- Closes a three-planet carrier from behind and supports the far ends of the planets' pins.
- Heights run back from the output flange's rear face, which is flush with a bearing inner ring, 32 mm outside; this part must clamp that ring.
- Three 4 mm pins on a 20 mm circle stand out 10.3 mm. On each runs a planet, 15.6 mm across and 7 wide, between 0.3 mm washers, with 0.2 mm of end float. A 5.9 mm sun turns in the middle.
- Three M3 screws come through the flange on a 25 mm circle, midway between pins, reaching 5.6 mm.
- Main rear bearing: 30 mm bore, inner ring 32 mm outside, from 8.5 to 12.5. Rotor bearing: 12 mm outside, from 8.5 to 12.
- Fixed gear teeth surround it at 34.2 mm diameter; the rotor turns at 13.
- 388 N on each pin end at peak, 400 N radially at the main bearing.
- 1,000 a year, for a body-worn drive where grams matter.

I turn this from 7075-T6 bar and mill the planets' rooms out of the solid, which leaves three posts with no joint of their own. Washers, planet and float add up to 7.8 mm, so the posts are that high. The rooms are 16.6 mm wide, 0.5 mm clear of the planets all round. At the screws this leaves about 1.7 mm of wall beside the M3 threads, which are 6.4 mm deep.

The posts reach out to 32 mm diameter, so they press on the bearing's inner ring and nothing beyond it. The pins enter 2.5 mm, of which chamfers leave 1.9 mm bearing, so 388 N there is about 51 MPa. Their holes have 0.03 mm of play, because the main bearing should centre this part before the screws are tightened.

Both bearing seats, 30.01 mm outside and 11.99 mm inside, are turned in one chucking. Each has its shoulder at 8.5. The part ends at 12.5, half a millimetre short of the rotor.

The model, in CadQuery:

```python
"""Rear carrier."""

import math
import cadquery as cq

BIG_BORE = 30
BIG_W = 4
BIG_INNER_D = 32
REAR_D = 12
PIN_D = 4
WASHER_T = 0.3
M3 = 3
M3_PITCH = 0.5
TAP_ROOM = 1  # drilled beyond a blind thread
EDGE = 0.2
LEAD_IN = 0.3
BEARING_PRESS = 0.01
PIN_PLAY = 0.03
PLANETS, PLANET_CIRCLE, PLANET_W, PLANET_FLOAT = 3, 20, 7, 0.2
OUTPUT_CIRCLE = 25
SMALL_LIP_BORE = 11
POST_H = PLANET_W + 2 * WASHER_T + PLANET_FLOAT
CARRIER_LIP, POCKET_D, PIN_HOLE, CARRIER_THREAD = 0.7, 16.6, 3.1, 6.4
PIN_PILOT_D, PIN_PILOT = 3.8, 0.6
CARRIER_SHOULDER = POST_H + CARRIER_LIP
CARRIER_H = CARRIER_SHOULDER + BIG_W


def drill(points):
    """A turned cutter, from its half profile of (radius, depth), pointing upward."""
    return cq.Workplane("XZ").polyline(points).close().revolve(360, (0, 0), (0, 1)).val()


def holes(cutter, circle, first, z):
    """The cutter at each place of a bolt circle, starting at height z."""
    return (
        cq.Workplane("XY", origin=(0, 0, z))
        .polarArray(circle / 2, first, 360, PLANETS)
        .eachpoint(lambda loc: cutter.moved(loc), True)
    )


journal, seat = BIG_BORE + BEARING_PRESS, REAR_D - BEARING_PRESS
carrier = (
    cq.Workplane("XY")
    .circle(BIG_INNER_D / 2)
    .circle(SMALL_LIP_BORE / 2)
    .extrude(CARRIER_SHOULDER)
    .union(
        cq.Workplane("XY", origin=(0, 0, CARRIER_SHOULDER))
        .circle(journal / 2)
        .circle(seat / 2)
        .extrude(BIG_W)
    )
    .faces(">Z")
    .edges()
    .chamfer(LEAD_IN)
)

# rooms for the sun and the planets leave three posts
sun_room = cq.Workplane("XY").circle(POCKET_D / 2).extrude(POST_H)
planet_rooms = (
    cq.Workplane("XY")
    .polarArray(PLANET_CIRCLE, 0, 360, PLANETS)
    .slot2D(PLANET_CIRCLE + POCKET_D, POCKET_D)
    .extrude(POST_H)
)
carrier = carrier.cut(sun_room).cut(planet_rooms)

pin_r = (PIN_D + PIN_PLAY) / 2
pin_hole = drill(
    [
        (0, 0),
        (PIN_D / 2 + LEAD_IN, 0),
        (pin_r, PIN_D / 2 + LEAD_IN - pin_r),
        (pin_r, PIN_HOLE),
        (PIN_PILOT_D / 2, PIN_HOLE),
        (PIN_PILOT_D / 2, PIN_HOLE + PIN_PILOT),
        (0, PIN_HOLE + PIN_PILOT),
    ]
)
carrier = carrier.cut(holes(pin_hole, PLANET_CIRCLE, 0, POST_H))

# Blind threads in the face at z = 0.
core_r = (M3 - M3_PITCH) / 2
tapped_hole = drill(
    [
        (0, 0),
        (M3 / 2 + EDGE, 0),
        (M3 / 2, EDGE),
        (M3 / 2, CARRIER_THREAD),
        (core_r, CARRIER_THREAD),
        (core_r, CARRIER_THREAD + TAP_ROOM),
        (0, CARRIER_THREAD + TAP_ROOM + core_r / math.tan(math.radians(140 / 2))),
    ]
)
carrier = carrier.cut(holes(tapped_hole, OUTPUT_CIRCLE, 180 / PLANETS, 0))

result = carrier
```
